- Joins the two side rails of a hospital cart's base frame and carries the deck between them.
- The side rails are 40 x 40 mm steel tubes with 2 mm walls. Their inner faces are parallel and 410 mm apart.
- The 6 mm steel deck lies on the side rails' tops and must rest on this part at the same level.
- Worst load: a shielded calibrator of 100 kg, standing near mid-span and taken by one rail alone.
- Hospital floors, wet cleaning; the frame is joined for good and then coated as a whole.
- 240 a year, four to a cart.

The rail has to fill a 410 mm gap between 40 mm tubes and end level with their tops. The same 40 x 40 x 2 mm tube in S235 does both: it is sawn square to 410 mm, and its ends meet the side rails' flanks for welding.

Strength is no issue. With 981 N at mid-span and the ends taken as free, the moment is 981 x 0.41 / 4 = 100 N m. The section modulus at the vent hole is about 3,300 mm³, so the stress is 30 MPa, against a yield of 235.

Welding closes both ends. Air trapped inside would expand and blow through the last of the seam, so a 5 mm hole goes through one wall at mid-length. That wall is turned down, where water doesn't stand on it. There is nothing else to machine, so one saw stop makes all four.

CAD program (build123d, mm):

```python
"""Cross rail."""

from build123d import *

def face_at(origin, out, x=None):
    """A place whose z axis stands out of a face."""
    return Location(Plane(origin=origin, x_dir=x, z_dir=out))


BASE_W = 500
TUBE, TUBE_WALL, TUBE_R, FRAME_INSET = 40, 2, 4, 5
SIDE_RAIL_X = BASE_W / 2 - FRAME_INSET - TUBE / 2


def holes(places, d, depth=None, on=Location()):
    with Locations(on), Locations(*places):
        Hole(d / 2, depth)


def tube(w, h, wall, r, length):
    """Hollow section, along z from 0."""
    with BuildSketch() as section:
        RectangleRounded(w, h, r)
        RectangleRounded(w - 2 * wall, h - 2 * wall, max(r - wall, 1), mode=Mode.SUBTRACT)
    extrude(section.sketch, amount=length)


with BuildPart() as rail:
    tube(TUBE, TUBE, TUBE_WALL, TUBE_R, 2 * SIDE_RAIL_X - TUBE)
    holes([(0, 0)], 5, TUBE_WALL, face_at((0, TUBE / 2, SIDE_RAIL_X - TUBE / 2), (0, 1, 0)))  # vent for welding

result = rail.part
```
